- Job: close the open end of a horizontal frame tube in a clean-air cabinet, for good, so that dust from the raw inside cannot reach the wafers.
- Neighbour: a square mild steel tube, 75 x 75 mm with a 3 mm wall and 9 mm outside corner radius, sawn square. Datum: the tube's axis at its sawn end.
- Nothing may stand outside the tube's outline, because other parts lie flush on its faces. In front of the end 10 mm is free.
- The frame is welded, then powder coated as a whole.
- Load: knocks in handling only.
- Surroundings: dry indoor air, wiped with diluted alcohol.
- Needed: 120 a year.

The cap has to seal, stay inside the tube's outline and go through the frame's coating. A flat plate of S235 welded all round does this, since it joins the tube without a change of metal.

It lies on the sawn end instead of plugging the bore, so the tube's inside size and weld seam don't matter. At 73 mm square it sits 1 mm inside the tube's outline on every side. That ledge holds the weld bead, which can be ground flush. The corners have an 8 mm radius, concentric with the tube's 9 mm, so the ledge stays 1 mm wide round the corners too. The plate rests on the inner 2 mm of the tube's 3 mm wall, with no gap to bridge.

Thickness is 3 mm, like the wall, so both edges take the weld's heat alike. Laser cutting gives the outline without a tool, and tumbling takes off the burr.

The part in CadQuery (millimetres):

```python
"""Tube cap."""

import cadquery as cq

TUBE, TUBE_R = 75, 9
TUBE_WALL = 3

half = TUBE / 2 - 1

result = (
    cq.Workplane("XY")
    .rect(2 * half, 2 * half)
    .extrude(TUBE_WALL)
    .edges("|Z")
    .fillet(TUBE_R - 1)
)
```
